- Keeps an aluminium handwheel from rubbing on the end of a steel barrel when the wheel draws a tailstock's quill back.
- It lies in a round recess in the wheel, 13.5 mm in diameter. The barrel's end face is 12.6 mm across, with an 8 mm hole.
- A 5.97 mm journal passes through the middle.
- Between barrel and wheel there is 0.7 mm. About 0.2 mm of that must remain as end play.
- Allow for 150 N if the user winds hard against the stop. Hand speed, dry.
- The yearly need is 1,200.

The gap leaves 0.5 mm of thickness, so the choice is the material and how much face it offers. At hand speed and so light a pressure, brass runs dry against both the steel and the wheel's bare aluminium.

At 13 mm in diameter it covers the barrel's whole end face and drops into the 13.5 mm recess with room to turn. The bore is 6.1 mm, loose on the journal, because the washer only has to stay roughly central. The barrel's face bears on about 74 mm², so 150 N makes 2 MPa.

It is parted off brass bar on the lathe and tumbled to take the burrs off. At 1,200 a year that needs no tool of its own, while a stamped washer would need a die.

CAD program (FreeCAD, mm):

```python
"""Thrust washer."""

import FreeCAD as App
import Part
from FreeCAD import Vector

JOURNAL_BORE = 6
WASHER_D = 13
WASHER_T = 0.5

outside = Part.makeCylinder(WASHER_D / 2, WASHER_T)
inside = Part.makeCylinder((JOURNAL_BORE + 0.1) / 2, WASHER_T + 2, Vector(0, 0, -1))

result = outside.cut(inside)
Part.show(result)
```
